Joins the operator's horizontal handle bar to the leaning stem that steers a lifting arm. Datum: the bar's axis.

- Bar: steel tube, 22 mm outside. It enters from one side only, and must neither turn nor pull out.
- Stem: comes up from below and leans 42° from the horizontal, in the plane of the bar. Its foot lies away from the side on which the bar enters. It ends in a tongue 10 mm thick, rounded to 12.5 mm about a 6.2 mm hole. Two 4 mm holes lie 8.5 mm either side of that hole, along the stem.
- The stem's 28 mm sleeve begins 17 mm from the 6.2 mm hole.
- Load: a 200 N pull, up or down, at the middle of the grip, 150 mm along the bar.
- The angle must not slip in use.
- 120 a year.

The pull turns the joint with 200 × 0.15 = 30 N m. A clamped screw alone could creep, so two 4 mm pins lock the angle through the tongue's outer holes. They are 17 mm apart and carry 1.8 kN each. In two 7 mm cheeks that is 32 MPa on the holes, light work for 6061.

The part is milled from solid: a 28 mm barrel for the bar above a 24 mm wide clevis. An M6 screw clamps the clevis, with its thread in the far cheek. A slot 10 mm wide, the same as the tongue, would leave no play to slide it in. So the slot is drawn 10.08 mm wide, and milled to between 10.05 and 10.1 mm; the screw then closes the gap. The bar's bore is 22.1 mm and stops 3 mm short of the far end, so the tube seats against a floor.

The tongue's axis lies 37 mm below the bar's. That clears the rounded tongue by 4.5 mm and leaves 9 mm of metal under the bore for an M6 set screw, which holds the bar. The tongue covers this screw once the stem is in.

The model, in CadQuery:

```python
"""Handle tee."""

import cadquery as cq

CLEAR = {3: 3.4, 4: 4.5, 5: 5.5, 6: 6.6, 8: 9, 10: 11}
LEAD = 0.5  # lead-in chamfer
TIGHT = -0.02
STEM_ANGLE = 42
TUBE_D = 22
TONGUE_T = 10
TONGUE_PLAY = 0.08  # lets the tongue slide into its slot; the clamp screw closes it
LOCK_R, LOCK_PIN, CLEVIS_RECESS = 8.5, (4, 24), 3  # two opposite pins through the clevis keep the stem's lean
SLEEVE_D = 28
SLEEVE_X = (17, 66)
TEE_L, TEE_LUG, TEE_RISE, TEE_FLOOR = 32, 24, 37, 3


def clevis(body, pivot_z, half_w, lean):
    """Clamp screw through a fork: counterbore and clearance in the near cheek, thread in the far one; the lock pins lie in line with the stem."""
    near = cq.Workplane("XZ", origin=(0, -half_w, pivot_z))
    return (
        body.copyWorkplane(near)
        .pushPoints([(0, 0)])
        .hole(6, 2 * half_w)
        .pushPoints([(0, 0)])
        .cboreHole(CLEAR[6], 11, CLEVIS_RECESS, half_w)
        .polarArray(LOCK_R, lean, 360, 2)
        .hole(LOCK_PIN[0] + TIGHT, 2 * half_w)
    )


half = TEE_LUG / 2
slot_h = half + SLEEVE_X[0]

sleeve = cq.Workplane("YZ", origin=(-TEE_L / 2, 0, 0)).circle(SLEEVE_D / 2).extrude(TEE_L)
lug = (
    cq.Workplane("XZ")
    .moveTo(-half, 0)
    .lineTo(-half, -TEE_RISE)
    .threePointArc((0, -TEE_RISE - half), (half, -TEE_RISE))
    .lineTo(half, 0)
    .close()
    .extrude(half, both=True)
)
slot = cq.Workplane("XY", origin=(0, 0, -TEE_RISE - half)).box(
    TEE_LUG, TONGUE_T + TONGUE_PLAY, slot_h, centered=(True, True, False)
)
bore = (
    cq.Workplane("YZ", origin=(-TEE_L / 2, 0, 0))
    .circle((TUBE_D + 0.1) / 2)
    .extrude(TEE_L - TEE_FLOOR)
)
set_screw = (
    cq.Workplane("XY", origin=(0, 0, SLEEVE_X[0] - TEE_RISE))
    .circle(6 / 2)
    .extrude(TEE_RISE - SLEEVE_X[0])
)

part = (
    sleeve.union(lug)
    .cut(slot)
    .cut(bore)
    .faces("<X")
    .edges(cq.selectors.RadiusNthSelector(0))
    .chamfer(LEAD)
)
part = clevis(part, -TEE_RISE, half, -STEM_ANGLE)

result = part.cut(set_screw)
```
